Inside each robot fingertip a pair of these plates forms the hinge and the lever that curls it. Datum is the hinge axis, y toward the pad, z toward the nose.

The plates' inner faces are 2.3 mm apart, to leave room for a link and a spring's loop. Fixed walls stand 2.5 mm from the middle plane. A hardened 2 mm hinge pin passes through (0, 0), and the plates turn on it by 83°. A 2 mm pin at (-0.21, -4.29) must sit fast and takes 298 N from the link. A 1 mm spring pin goes through (1.41, 2.76).

The tip's nylon body starts 3.7 mm from the hinge and is solid up to z = 13; the plates must carry it with 25 N on the pad at z = 31. Greased, indoors. 24,000 a year.

The plate is a bearing and a lever at once, so it is phosphor bronze, which runs on a hardened pin without a separate bush. The walls leave 1.35 mm; 1.2 mm strip keeps 0.15 mm of clearance. The hinge sees about 310 N on two plates, 155 / (2 × 1.2) = 65 MPa.

At 24,000 a year it is blanked from strip, then drilled and reamed in a jig: 2.03 mm at the hinge to turn, 1.98 mm at the link's pin to grip. The spring pin's hole is 1.05 mm.

Material follows the loads: a hub of 2.8 mm radius, an eye of 1.8 mm round the link's pin and one of 1.3 mm round the spring's. A small heel stands at the back.

A tang runs into the tip's body to z = 11.3. The nylon is moulded round it and through a 2 mm hole, which locks the two together without screws.

The part in OpenSCAD (millimetres):

```openscad
// Crank plate, drawn flat from the hinge axis: x here is the brief's y, y is its z, and the thickness runs along z.

$fn = 96;
eps = 0.01;

PIN_RUN = 2.03;
PIN_TIGHT = 1.98;
LINK_CRANK = [-1.8, -3.9];
LINK_EYE = 1.8;
LINK_GAP = 2.3;
PLATE_END = 2.8;
SPRING_PIN = [1, 4];
SPRING_ARM = 3.1;
SPRING_ANGLE = 63;
TIP_SET = 22;
TONGUE_W = 4.7;
CRANK_T = (TONGUE_W - LINK_GAP) / 2;
CRANK_HEEL = [-3.6, -3.9, 0.6];
CRANK_TANG = [[-2, 10.5, 0.8], [-4.2, 10.5, 0.8]];
CRANK_KEY = [-2.3, 6.8, 2];
SPRING_EYE = 1.3;

function polar(r, angle) = [r * cos(angle), r * sin(angle)];

// The point turned anticlockwise about the origin.
function turned(point, angle) = polar(norm(point), atan2(point[1], point[0]) + angle);

TIP_CRANK = turned(LINK_CRANK, TIP_SET);
SPRING_LUG = polar(SPRING_ARM, SPRING_ANGLE);

// y, z and diameter: hinge pin, crank pin, spring pin.
crank_holes = [
    [0, 0, PIN_RUN],
    concat(TIP_CRANK, PIN_TIGHT),
    concat(SPRING_LUG, SPRING_PIN[0] + 0.05)
];

// The outline of a belt laid round circles [u, v, radius].
module belt(circles) {
    hull()
        for (c = circles)
            translate([c[0], c[1]])
                circle(r = c[2]);
}

// Hub, eyes for link and spring, and the tang that the tip is moulded round.
module crank_outline() {
    belt([
        concat(TIP_CRANK, LINK_EYE),
        [0, 0, PLATE_END],
        concat(SPRING_LUG, SPRING_EYE),
        CRANK_TANG[0],
        CRANK_TANG[1],
        CRANK_HEEL
    ]);
}

module flat_piece(thickness, holes) {
    difference() {
        linear_extrude(height = thickness)
            children();
        for (h = holes)
            translate([h[0], h[1], -eps])
                cylinder(d = h[2], h = thickness + 2 * eps);
    }
}

module crank_plate() {
    flat_piece(CRANK_T, concat(crank_holes, [CRANK_KEY]))
        crank_outline();
}

crank_plate();
```
